Please design the second reduction gear of a miniature servo: one wheel and one pinion that turn together, free on a fixed-height stack. Datum: underside of the wheel, z up, in mm.

- Shaft: hardened stainless, 0.9 across, turning slowly inside the gear.
- Driver: 10 teeth, module 0.15, 20°, shifted out by 0.4 module, centre 3.92 away, reaching from z −0.15 to 0.95.
- Driven wheel: 41 teeth, same module and angle, shifted in by 0.4, on that same far axis, z 0.95 to 1.95.
- Ratio from the driver: 4.2:1. The driven wheel turns 11/41 as fast as this gear.
- Below: a post of 1.4 radius at z 0, and another gear's wheel at z −0.15.
- Above: a collar at z 2.05.

At stall it passes 4 N mm; normal speed is about 1,400 rpm. Greased, in a sealed case. Yearly need: 50,000.

At this speed and size the gear should slide well on steel and on its neighbours, so it is acetal, with wheel, pinion and bore moulded in one shot to keep them concentric.

The wheel has 42 teeth and is 0.8 mm thick. The pinion has 11 and ends at z 2, 0.05 mm under the collar. It is shifted out by 0.4 module, which thickens its roots. At stall 4 / 0.825 = 4.8 N acts on 1 mm of face, an estimated 57 MPa. That is near acetal's yield, so stall should stay rare.

The bore is 0.92 mm, off a tuned core pin; ordinary moulding scatter would bind it. It leaves 0.24 mm of wall under the pinion's roots.

Another wheel runs 0.15 mm below, so the three gates lie in wells 0.4 mm deep, where their stubs can't rub.

CAD program (CadQuery, mm):

```python
"""Second gear."""

import math
import cadquery as cq

DRAFT = 0.5
GEAR_FIT = 0.02
LEAD_IN = 0.3
MESHES = [(0.15, 10, 42, 20, 0.4), (0.15, 10, 42, 20, 0.4), (0.15, 11, 41, 20, 0.4), (0.2, 9, 30, 25, 0.35)]
PINION_ADDENDUM, WHEEL_ADDENDUM, ROOT_ROUND = 0.95, 1.1, 0.45  # in modules; with all play taken up, the contact ratio is 1.1 or more
GEAR_2 = (11.1, 11.9, 13.1)
GATES = 3
WHEEL_GATE_R = 1.9
GATE_WELL_D = 1
GATE_WELL_DEPTH = 0.4
POT_SHAFT_D = 0.9


def polar(radius, degrees):
    return radius * math.cos(math.radians(degrees)), radius * math.sin(math.radians(degrees))


def gear_outline(module, teeth, angle, shift, addendum, phase=0.0):
    """Involute teeth with round roots; phase is the angle of the first tooth's middle."""
    alpha = math.radians(angle)
    pitch = module * teeth / 2
    base, root, tip = pitch * math.cos(alpha), pitch - module * (1.25 - shift), pitch + module * (addendum + shift)
    foot = max(base, root + ROOT_ROUND * module)
    flank = (foot + tip) / 2

    def half_tooth(radius):
        roll = math.acos(min(base / radius, 1))
        return math.degrees((math.pi / 2 + 2 * shift * math.tan(alpha)) / teeth + math.tan(alpha) - alpha - math.tan(roll) + roll)

    step = 360 / teeth
    outline = cq.Workplane("XY").moveTo(*polar(foot, phase - half_tooth(foot)))
    for k in range(teeth):
        middle = phase + 360 * k / teeth
        outline = (
            outline
            .threePointArc(polar(flank, middle - half_tooth(flank)), polar(tip, middle - half_tooth(tip)))
            .threePointArc(polar(tip, middle), polar(tip, middle + half_tooth(tip)))
            .threePointArc(polar(flank, middle + half_tooth(flank)), polar(foot, middle + half_tooth(foot)))
            .threePointArc(polar(root, middle + step / 2), polar(foot, middle + step - half_tooth(foot)))
        )
    return outline.close()


def pinion_outline(mesh):
    """A gap faces -x, whatever the number of teeth; with 11, as here, a tooth faces +x."""
    module, teeth, _, angle, shift = MESHES[mesh]
    return gear_outline(module, teeth, angle, shift, PINION_ADDENDUM, phase=0 if teeth % 2 else 180 / teeth)


def wheel_outline(mesh):
    module, _, teeth, angle, shift = MESHES[mesh]
    return gear_outline(module, teeth, angle, -shift, WHEEL_ADDENDUM)


def gate_places(radius):
    return [polar(radius, 360 * k / GATES) for k in range(GATES)]


def gate_well_outline(radius):
    """The wells in which a gear's gates lie"""
    return cq.Workplane("XY").pushPoints(gate_places(radius)).circle(GATE_WELL_D / 2)


def compound_gear(mesh, heights, shaft_d):
    """The wheel of one mesh under the pinion of the next, moulded with its bore and a lead-in underneath"""
    under, face, top = heights
    return (
        wheel_outline(mesh).extrude(face - under)
        .union(pinion_outline(mesh + 1).extrude(top - under))
        .copyWorkplane(cq.Workplane("YX"))
        .cskHole(shaft_d + GEAR_FIT, shaft_d + LEAD_IN, 90)
        .cut(gate_well_outline(WHEEL_GATE_R).extrude(GATE_WELL_DEPTH, taper=DRAFT))
    )


def make_second_gear():
    return compound_gear(1, GEAR_2, POT_SHAFT_D)


result = make_second_gear()
```
